- Last gear of a robot vacuum's wheel drive; it also carries the wheel.
- Datum: the shaft's axis, at the gearcase's face toward the wheel; z runs into the case, mm.
- Driven by a nylon pinion: 14 teeth, module 0.8, 20° pressure angle, profile shift +0.3, axis 20.8 away, at z 6.2 to 11.6.
- Ball bearing 8 × 16 × 5 at z −3.8 to 1.2. The cover has a 7.2 bore at z 11.8 to 14.2.
- The hub takes a square of 5.6, from z −5 to −11, and is held by a 2.9 thread-forming screw from outside. Its socket's floor, at z −11, is sunk 0.6 deeper in the four corners.
- Wheel speed 83 rpm; torque 0.22 N m, at most 0.7. Wheel load 14 N at z −9.
- Greased, shut in.
- Two per robot, 200,000 a year.

Wheel and shaft are one acetal moulding: it runs well against nylon and needs no pressed joint that could slip.

A wheel of 38 teeth fits the centre distance: 0.8 × (14 + 38) / 2 = 20.8 mm. A shift of −0.3 matches the pinion's. The 4.8 mm face carries 0.7 / 0.0152 = 46 N at the peak, about 34 MPa at the root.

A 7 mm journal runs in the cover. On the other side a 9.8 mm shoulder stops against the bearing, and an 8.08 mm seat is pressed into it. Then comes the 5.6 mm square. At the peak its shear stress is 700 / (0.208 × 5.6³) = 19 MPa, and little more with the 2.3 mm screw hole in it, so the square takes the torque and the screw only holds the hub on.

The shaft is hollow, 4.4 mm, and the wheel's web is cored to half its thickness, which evens out the sections and limits sink. The gate lies in a corner of the square's end, where nothing rubs and the sunk corners of the hub's socket leave 0.6 mm for its vestige.

CAD program (CadQuery, mm):

```python
"""Axle gear."""

import math
import cadquery as cq

DRAFT = 0.6
PILOT = 2.3  # thread-forming screws
PRESS = 0.08  # steel in plastics, on the diameter
MODULE, COUNT = 0.8, 38
SHIFT, BACKLASH, PRESSURE_ANGLE = -0.3, 0.16, 20  # the first two in modules
HIGH = (6.8, 11.6)
COVER_TOP = 14.2
JOURNAL_D = 7
WHEEL_BEARING, WHEEL_BEARING_Z, WHEEL_SQUARE, WHEEL_SHAFT_END = (8, 16, 5), -3.8, 5.6, -11  # 688


def polar(r, angle):
    return r * math.cos(math.radians(angle)), r * math.sin(math.radians(angle))


def teeth(module, count, shift):
    """An involute outline with a gap on -X, toward its pinion."""
    alpha = math.radians(PRESSURE_ANGLE)
    base, root, tip = module * count / 2 * math.cos(alpha), module * (count / 2 - 1.25 + shift), module * (count / 2 + 1 + shift)
    pitch = 360 / count

    def half(r):
        roll = math.acos(min(base / r, 1))
        return math.degrees((math.pi / 2 + 2 * shift * math.tan(alpha) - BACKLASH / 2) / count + math.tan(alpha) - alpha - math.tan(roll) + roll)

    def at(r, side, n):
        return polar(r, 180 + (n + 0.5) * pitch + side * half(r))

    middle = 0.6 * base + 0.4 * tip
    outline = cq.Workplane("XY").moveTo(*at(root, -1, 0))
    for k in range(count):
        if k:
            outline = outline.lineTo(*at(root, -1, k))
        outline = (
            outline.lineTo(*at(base, -1, k))
            .threePointArc(at(middle, -1, k), at(tip, -1, k))
            .lineTo(*at(tip, 1, k))
            .threePointArc(at(middle, 1, k), at(base, 1, k))
            .lineTo(*at(root, 1, k))
        )
    return outline.close()


def turned(*points):
    """A profile of (radius, z) points revolved about Z."""
    return cq.Workplane("XZ").polyline(points).close().revolve(360, (0, 0, 0), (0, 1, 0))


bore, _, width = WHEEL_BEARING
slope = math.tan(math.radians(DRAFT))

wheel = teeth(MODULE, COUNT, SHIFT).extrude(HIGH[1] - HIGH[0]).translate((0, 0, HIGH[0]))

# The ring that is cored out between a wheel's hub and its rim
web_z = sum(HIGH) / 2
web_in, web_out = (bore + 2.2) / 2, MODULE * (COUNT - 8) / 2
web_draft = (HIGH[1] - web_z) * slope
web = turned(
    (web_in, HIGH[1]),
    (web_out, HIGH[1]),
    (web_out - web_draft, web_z),
    (web_in + web_draft, web_z),
)

# A journal for the cover, a shoulder and seat for the ball bearing
shoulder_z, seat_end = WHEEL_BEARING_Z + width, WHEEL_BEARING_Z - 0.6
shoulder_r, seat_r = (bore + 1.8) / 2, (bore + PRESS) / 2
shaft = turned(
    (0, seat_end - 0.6),
    (seat_r - 0.6 * math.tan(math.radians(30)), seat_end - 0.6),
    (seat_r, seat_end),
    (seat_r, shoulder_z),
    (shoulder_r - (HIGH[0] - shoulder_z) * slope, shoulder_z),
    (shoulder_r, HIGH[0]),
    (JOURNAL_D / 2, HIGH[0]),
    (JOURNAL_D / 2, COVER_TOP - 0.3),
    (0, COVER_TOP - 0.3),
)

square_end = (
    cq.Workplane("XY", origin=(0, 0, seat_end))
    .rect(WHEEL_SQUARE, WHEEL_SQUARE)
    .extrude(WHEEL_SHAFT_END - seat_end, taper=DRAFT)
)

hollow_r, hollow_z = (bore / 2 + 0.4) / 2, WHEEL_BEARING_Z + 1.5
hollow = turned(
    (0, hollow_z),
    (hollow_r - (COVER_TOP - hollow_z) * slope, hollow_z),
    (hollow_r, COVER_TOP),
    (0, COVER_TOP),
)

pilot = cq.Workplane("XY", origin=(0, 0, WHEEL_SHAFT_END)).circle(PILOT / 2).extrude(-WHEEL_SHAFT_END)

result = wheel.cut(web).union(shaft).union(square_end).cut(hollow).cut(pilot)
```
